Food lies directly on these wires, in the grate of a portable charcoal grill. Datum: grate centre, level with the tops of the cross wires.

- Three cross wires, 3.5 mm thick, carry the bars at x = 0 and ±190 mm. Each bar is joined to all three.
- Seven bars stand at 20.5 mm pitch between two 3 mm edge rods.
- The gap between neighbours must be under 22 mm.
- The whole grate takes 50 N, evenly spread, so one bar takes 6.3 N over its length. No lasting bend.
- Heat from coals heaped on a grid 93 mm below, grease, and frequent washing.
- 210,000 a year.

Bending over the middle cross wire sets the diameter. A load of 6.3 N over 380 mm, on two spans of 190 mm, gives 75 N·mm there. In 2 mm wire (0.785 mm³) that is about 95 MPa, under half the 205 MPa at which annealed stainless 430 yields cold. Wire of 1.5 mm would see about 225 MPa and stay bent.

At 20.5 mm pitch, 2 mm bars leave gaps of 18.5 mm.

The bar is plain and straight, cut to 385 mm. It passes the centres of the outer cross wires by 2.5 mm at each end, which leaves metal on both sides of the weld. Lying on top of the cross wires and not between them, it can be resistance welded from above and below. At 210,000 a year, a piece with no bends and no right way round also loads quickly into the jig.

CAD program (CadQuery, mm):

```python
"""Grate bar, along x. Origin on its axis at mid-length, 1 mm above the tops of the cross wires."""

import cadquery as cq

BAR_D = 2
BAR_L = 385
length = BAR_L
diameter = BAR_D

result = cq.Workplane("YZ").circle(diameter / 2).extrude(length / 2, both=True)
```
